Fitters reach a rail car's slewing gear through an opening in its side deck. The opening needs a lid that keeps out dust and falling slag and bears a person's foot, 1 kN.

Sizes are from the car's middle, x across and y along:

- The opening runs from x = 665 to 810 and y = -380 to 380, in a flat 4 mm deck.
- Threads for two M8 bolts lie under the deck at x = 700, y = ±458.
- Bulkheads rise at y = ±473.
- A side panel stands outside the deck. Its top is 1 below the deck's surface and its outer face is at x = 860; the lid should cover that edge without standing out.
- A 25 x 4 stiffening strip will be welded on top along the inner edge.
- 80 lids a year.

A foot in the middle of the opening is the only real load. Across the 145 mm span, 1 kN bends a 150 mm wide strip of 4 mm sheet with 36 N m, about 90 MPa, which S235 carries. Thicker sheet would only make the lid heavier to lift.

The lid is a flat laser-cut sheet, 219 x 942 mm. It overlaps the opening by 25 mm inside, 49 mm outside and 91 mm at each end, so slag has no straight way in. Its outer edge runs to x = 859: over the panel's top, but 1 mm short of its face. The ends stay 2 mm clear of the bulkheads.

Two 9 mm holes take the M8 bolts. With only two bolts, the lid comes off quickly. The long inner edge between them relies on the welded strip for stiffness.

The part in OpenSCAD (millimetres):

```openscad
// Side lid.

$fn = 96;

CAR_X = 860;
SHEET_T = 4;
BAY_Y = 485;
BULKHEAD_T = 12;
MIDDLE_Y = BAY_Y - BULKHEAD_T;
LEDGE_W = 30;
LID_X = 640;
LID_BOLT_X = 700;
DECK_BOLT_Y = MIDDLE_Y - LEDGE_W / 2;
CLEAR_8 = 9;
SIDES = [-1, 1];
DECK_EDGE = MIDDLE_Y - 2;

module field(x0, x1, y0, y1, r) {
    translate([x0 + r, y0 + r])
        offset(r = r)
            square([x1 - x0 - 2 * r, y1 - y0 - 2 * r]);
}

module holes(d, places) {
    for (p = places)
        translate(p)
            circle(d = d);
}

linear_extrude(height = SHEET_T)
    difference() {
        field(LID_X, CAR_X - 1, -DECK_EDGE, DECK_EDGE, r = 4);
        holes(CLEAR_8, [for (t = SIDES) [LID_BOLT_X, t * DECK_BOLT_Y]]);
    }
```
